- The centre of a walking robot's ankle: the foot pitches about one axis and rolls about another, and both cross in this part.
- Datum: the crossing point.
- Pitch axis, sideways: a 7.98 mm pin in two flanged bushes. The flanges are 15 mm across, and their faces lie ±10.5 mm from the datum. The pin must turn with this part; it has a waist at its middle, 7.4 mm across and 4.5 mm long.
- Roll axis, fore and aft: two ball bearings, 8 × 16 × 5 mm, with their near faces at ±21 mm. Only the inner rings, up to 10.5 mm across, may be touched.
- Motion: pitch -30° to 45°, roll ±20°.
- Load: up to 2 kN vertically, from body weight and two push rods, shared by both bearings.
- Dry rooms; 120 a year.

Trunnions for 8 mm bearings leave little section, so this is 42CrMo4 steel, turned from bar in line with the roll axis and zinc-plated. Flats, cross hole and thread follow on the mill.

The middle is a barrel of 23 mm with two flats, 20.9 mm apart. They run on the bushes' flanges with 0.05 mm of play on each side, so no washers are needed. The pin slides through an 8 mm hole. An M4 set screw from the barrel's side enters the pin's waist and makes both turn together, so that all wear stays in the bushes.

From the barrel, necks of 12 mm lead to the trunnions. Each bearing takes 1 kN at 23.5 mm. At the neck's root, 9 mm out, that is 1000 × 0.0145 = 14.5 N m, or 85 MPa. The trunnion's root sees 50 MPa. A 10.4 mm shoulder meets only the inner ring. Each trunnion is 6 mm long and ends 1 mm past its bearing.

The model, in FreeCAD:

```python
"""Ankle cross. Its trunnions, along z, are the roll axis; the pitch pin slides through its barrel, whose flats run on the bushes' flanges."""

import FreeCAD as App
import Part
from FreeCAD import Vector

LEAD_IN = 0.4  # chamfer at seats and spigots
BALL_BEARINGS = {"MR84": (4, 8, 3), 686: (6, 13, 5), 688: (8, 16, 5), 6800: (10, 19, 5), 6802: (15, 24, 5)}
YOKE_GAP = 11.5
CROSS_HALF = 21
ANKLE_BUSH, BARREL = (8, 10, 7.5, 15, 1), 11.5  # flanged composite bush, 2.9 kN swinging: bore, outside, length, flange, wall
CROSS_FLAT = YOKE_GAP - ANKLE_BUSH[4] - 0.05
X = Vector(1, 0, 0)
Y = Vector(0, 1, 0)


def turned(points):
    """Revolves a section of (radius, z) about z."""
    section = Part.makePolygon([Vector(r, 0, z) for r, z in [*points, points[0]]])
    return Part.Face(section).revolve(Vector(0, 0, 0), Vector(0, 0, 1), 360)


def block(x, y, z):
    return Part.makeBox(x[1] - x[0], y[1] - y[0], z[1] - z[0], Vector(x[0], y[0], z[0]))


bore, _, width = BALL_BEARINGS[688]
end = CROSS_HALF + width + 1
half = [(BARREL, 7), (6, 9), (6, CROSS_HALF - 2), (5.2, CROSS_HALF - 2), (5.2, CROSS_HALF), (bore / 2, CROSS_HALF), (bore / 2, end - LEAD_IN),
        (bore / 2 - LEAD_IN, end), (0, end)]
cross = turned([*((r, -z) for r, z in reversed(half)), *half])
cross = cross.common(block((-CROSS_FLAT, CROSS_FLAT), (-BARREL - 1, BARREL + 1), (-end, end)))
cross = cross.cut(Part.makeCylinder(ANKLE_BUSH[0] / 2, 2 * CROSS_FLAT, Vector(-CROSS_FLAT, 0, 0), X))
cross = cross.cut(Part.makeCylinder(4 / 2, BARREL, Vector(0, 0, 0), Y))  # for the set screw

result = cross.removeSplitter()
Part.show(result)
```
